We need the deck of a welding cart, 1,000 a year. It carries everything: 314 kg, of which up to 90 kg is gas cylinders at the rear.

Datum: deck surface, cart centre, x forward.
- Cabinet: 560 long, 430 wide, centred. M8 bolts at x ±263, y ±197.5 and at x -300, y ±100.
- Cylinders: two of 178 mm at x -427, y ±105, or one of 229 mm at x -452, y 0.
- Axle tube: 25 mm, crossing at x -538, 29.5 below the surface, held at both sides.
- Casters: swivel axes at x 200, y ±160. The 100 mm wheels trail 30 mm, turn full circle and reach up to 31 below the surface.
- Three cross members, 76 wide and 24 deep, lie against the underside at x -472, -360 and 200. Their ends need something to be welded to.

It has to fit a 950 x 650 x 250 mm parcel.

The deck spans 738 mm from axle to casters. With all 3,080 N at the middle, the moment is 568 N·m. Sheet with its edges folded down can take this at little weight: two skirts of 53 x 2 mm have a modulus of 1,870 mm³, so 304 MPa, without counting the flat sheet between them. I choose S355, which yields at 355 MPa, laser cut and folded at a 3 mm inside radius, and coated after welding.

The 53 mm depth also lets the axle tube pass through the skirts, with 10.8 mm of sheet left below its 25.4 mm hole. Toward the front the skirts slope up to 25 mm, so the caster wheels swing under them with 6 mm to spare. The front and rear folds are 25 mm too.

At 849 x 430 mm the deck takes the cabinet and both 178 mm cylinders. The 229 mm cylinder hangs 7 mm past the flat at the rear, which I accept. The bolt holes are 9.5 mm square, so carriage bolts can't turn.

The part in CadQuery (millimetres):

```python
"""Base."""

import cadquery as cq

t = 2
relief = 2
seam = 0.5
square_hole = 9.5
deck_z, base_rear, base_front, base_w, base_h, nose_r = 131, -565, 284, 430, 53, 10
step_x, step_run, step_h, step_r = 148, 20, 25, 15  # the skirts are cut back where the casters swing
base_r = 3  # inside radius for the S355 sheet of the base and its stiffeners
flange = 37
foot_x = 263
shelf_w = 356
back_bolt_x = -300
back_bolt_y = 100
wheel_d = 203
axle_x = -538
pipe_d = 25
outer_y = shelf_w / 2 + t
flange_y = outer_y + (flange - t) / 2  # the middle of a side panel's flange
axle_z = wheel_d / 2
foot_holes = [(i * foot_x, s * flange_y) for s in (-1, 1) for i in (-1, 1)]
back_holes = [(back_bolt_x, s * back_bolt_y) for s in (-1, 1)]


def block(plane, width, top, bottom, length, r):
    """A bar with its two upper edges rounded, half its length to each side of the plane."""
    section = (
        cq.Sketch()
        .push([(0, (top + bottom) / 2)])
        .rect(width, top - bottom)
        .reset()
        .vertices(">Y")
        .fillet(r)
    )
    return cq.Workplane(plane).placeSketch(section).extrude(length / 2, both=True)


def channel(plane, width, legs, length, r):
    """A web whose outer face lies on the plane's x axis, and two legs hanging from it."""
    outside = block(plane, width, 0, -legs, length, r + t)
    inside = block(plane, width - 2 * t, -t, -legs, length, r)
    return outside.cut(inside)


def pan(length, width, depth, r):
    """Four edges folded down, relieved and nearly closed at the corners."""
    stop = t + r + relief
    sheet = (
        channel("YZ", width, depth, length - 2 * stop, r)
        .union(channel("XZ", length, depth, width - 2 * stop, r))
        .edges("|Z")
        .filter(lambda e: e.Length() < 2 * t)
        .fillet(0.75 * relief)
    )
    bottom = cq.Workplane("XY", origin=(0, 0, -depth))
    sides = bottom.rarray(1, width - t, 1, 2).rect(length, t).extrude(depth - stop)
    ends = bottom.rarray(length - t, 1, 2, 1).rect(t, width - 2 * (t + seam)).extrude(depth - stop)
    return sheet.union(sides).union(ends)


base = (
    pan(base_front - base_rear, base_w, step_h, base_r)
    .translate(((base_rear + base_front) / 2, 0, 0))
    .edges("|Y and >X")
    .filter(lambda e: e.Length() < 2 * t and e.Center().z < 1 - step_h)
    .fillet(nose_r)
)

for s in (-1, 1):  # the skirts
    skirt = (
        cq.Workplane("XZ", origin=(0, s * (base_w - t) / 2, 0))
        .polyline([
            (base_rear, -step_h),
            (base_rear, -base_h),
            (step_x - step_run, -base_h),
            (step_x, -step_h),
        ])
        .close()
        .extrude(t / 2, both=True)
    )
    base = base.union(skirt)

base = (
    base.edges("|Y")
    .filter(lambda e: step_x - step_run - 1 < e.Center().x < step_x + 1)
    .fillet(step_r)
)

axle_hole = (
    cq.Workplane("XZ")
    .pushPoints([(axle_x, axle_z - deck_z)])
    .circle((pipe_d + 0.4) / 2)
    .extrude(base_w, both=True)
)
bolt_holes = (
    cq.Workplane("XY")
    .pushPoints(foot_holes + back_holes)
    .rect(square_hole, square_hole)
    .extrude(base_h, both=True)
)

result = base.cut(axle_hole).cut(bolt_holes)
```
